Fur lies in loose folds round the neck of a companion puppy, and this right half of a guard, which turns with the neck post, keeps it out of the gears. Measured from the point where turn axis (z, up) and tilt axis cross, x left, y rearward, it must clear a fixed toothed collar of 34.6 mm diameter from z=−20.5 to −33, a lug and stops up to z=−16.4, the gearbox roof at z=−41.8, and a swinging gear sector that reaches 19.9 mm from the tilt axis (rearward, 25° down) between 19.5 and 25 mm along it. It is held on the post's 14 mm neck under a 16 mm collar at z=−14.3, can key into a 6.4 mm wide slot in the post's side that starts at z=−17, and meets the left half at x=0 with glue and one 2.2 mm screw at y=−11.5, z=−12. Only fur presses on it; 100,000 a year.

With only fur pressing on it, a thin shell will do: ABS, 1.5 mm thick, moulded and pulled along x. The split lets the guard close round a post that is already in place.

A drum of 18.2 mm inside radius leaves 0.9 mm round the collar and reaches down to z=−35, below the teeth. Its lid has its underside at z=−15.9, 0.5 mm above the lug, and fits under the post's collar.

Behind the drum a hood follows the sector. Its room has a radius of 20.8 mm and runs from 18.7 to 25.8 mm along the tilt axis, so the sector has at least about 0.6 mm on each side, draft included. It leaves through a slot about 7 mm wide.

The post hole is 14.1 mm. A key 6.2 mm wide enters the post's slot, so the guard turns with the post and the hood stays over the sector. A 5.6 mm boss with a 2.4 mm hole takes the screw. It draws the halves together only at the front; the glue keeps the seam shut as far as the hood.

The model, in build123d:

```python
"""Neck guard right."""

import math
from build123d import *

LEAN, NOD = 15, 10  # the turn axis leans forward; the tilt axis runs along the muzzle, which points a little up
DRAFT, LONG_DRAFT = 1, 0.6  # of moulded faces; of deep ribs and bores
SMALL_CLEAR = 2.4
SMALL_BOSS = 5
WELL_FLOOR = 2.2
POST_JOURNAL = 14
POST_FORK = (3.2, -17)
GUARD_R, GUARD_Z, GUARD_WALL = 18.2, (-35, -15.9), 1.5  # inside; its hem, and the underside of its lid
GUARD_HOOD = (20.8, 18.7, 25.8)
GUARD_SCREW = (-11.5, -12)


def point(axis, u, v, h):
    """The point at h along an axis and at u, v across it (x: y, z; y: x, z; z: x, y)."""
    return Vector({"x": (h, u, v), "y": (u, h, v), "z": (u, v, h)}[axis])


def slope(angle):
    return math.tan(math.radians(angle))


def rect(u0, u1, v0, v1):
    return (u0, v0), (u1, v0), (u1, v1), (u0, v1)


def about(at, wide, high):
    return rect(at[0] - wide / 2, at[0] + wide / 2, at[1] - high / 2, at[1] + high / 2)


def grown(outline, by):
    """An outline moved outward all round."""
    corners = [complex(*p) for p in outline]
    way = math.copysign(1, sum((a.conjugate() * b).imag for a, b in zip(corners, corners[1:] + corners[:1])))
    out = []
    for a, b, c in zip(corners[-1:] + corners, corners, corners[1:] + corners[:1]):
        m, n = (-1j * way * (q - p) / abs(q - p) for p, q in ((a, b), (b, c)))
        moved = b + by * (m + n) / (1 + (m * n.conjugate()).real)
        out.append((moved.real, moved.imag))
    return out


def boss(axis, at, d, tip, root, draft=DRAFT):
    """A boss, pin or hole along an axis: d across at its tip, and growing toward its root by the draft."""
    plane, long = Plane(point(axis, *at, tip), z_dir=point(axis, 0, 0, root - tip)), abs(root - tip)
    return Solid.make_cone(d / 2, d / 2 + long * slope(draft), long, plane) if draft else Solid.make_cylinder(d / 2, long, plane)


def pad(axis, outline, tip, root, draft=DRAFT, r=0):
    """A plate, rib or pocket along an axis: the outline at its tip, with corners of radius r, growing toward its root by the draft."""
    def rim(h, by):
        face = Face(Wire.make_polygon([point(axis, *p, h) for p in grown(outline, by)]))
        return face.fillet_2d(r, face.vertices()) if r else face

    if not draft:
        return Solid.extrude(rim(tip, 0), point(axis, 0, 0, root - tip))
    return Solid.make_loft([rim(tip, 0).outer_wire(), rim(root, abs(root - tip) * slope(draft)).outer_wire()], ruled=True)


TILTED = Rot(-LEAN - NOD, 0, 0)  # the tilt axis in the post


def guard_body(out):
    """The room inside the guard, grown by out: a drum round the collar, and a hood round the sector."""
    (hem, lid), (r, front, rear) = GUARD_Z, GUARD_HOOD
    drum = boss("z", (0, 0), 2 * (GUARD_R + out), hem - 5, lid + 5, 0) & pad("x", rect(-40, 40, hem - (not out), lid + out), 0, 40, -LONG_DRAFT)
    hood = boss("y", (0, 0), 2 * (r + out), 0, 40, 0) & pad("x", rect(front - out, rear + out, -40, 40), 0, 40, -LONG_DRAFT)
    return [drum, TILTED * hood & pad("x", rect(-40, 40, hem, lid + (out or 5)), 0, 40, -LONG_DRAFT)]


def guard_seat():
    """The hole for the post, with a key that enters its fork."""
    lid = GUARD_Z[1]
    return boss("z", (0, 0), POST_JOURNAL + 0.1, lid - 1, lid + 5, 0).cut(pad("x", about((0, lid), 2 * POST_FORK[0] - 0.2, 12), POST_JOURNAL / 2 - 1.5, 10, 0))


def guard_half(long, hole):
    """It turns with the post and covers collar, sector, lug and stops. The sector's slot is 7 wide."""
    with BuildPart() as half:
        add(guard_body(GUARD_WALL))
        add(guard_body(0), mode=Mode.SUBTRACT)
        add(boss("x", GUARD_SCREW, SMALL_BOSS + 0.6, long, 0))
        add([guard_seat(), hole], mode=Mode.SUBTRACT)
    return half.part


piece = guard_half(WELL_FLOOR, boss("x", GUARD_SCREW, SMALL_CLEAR, 0, WELL_FLOOR, 0))

with BuildPart() as right:
    add(piece.mirror(Plane.YZ))

result = right.part
```
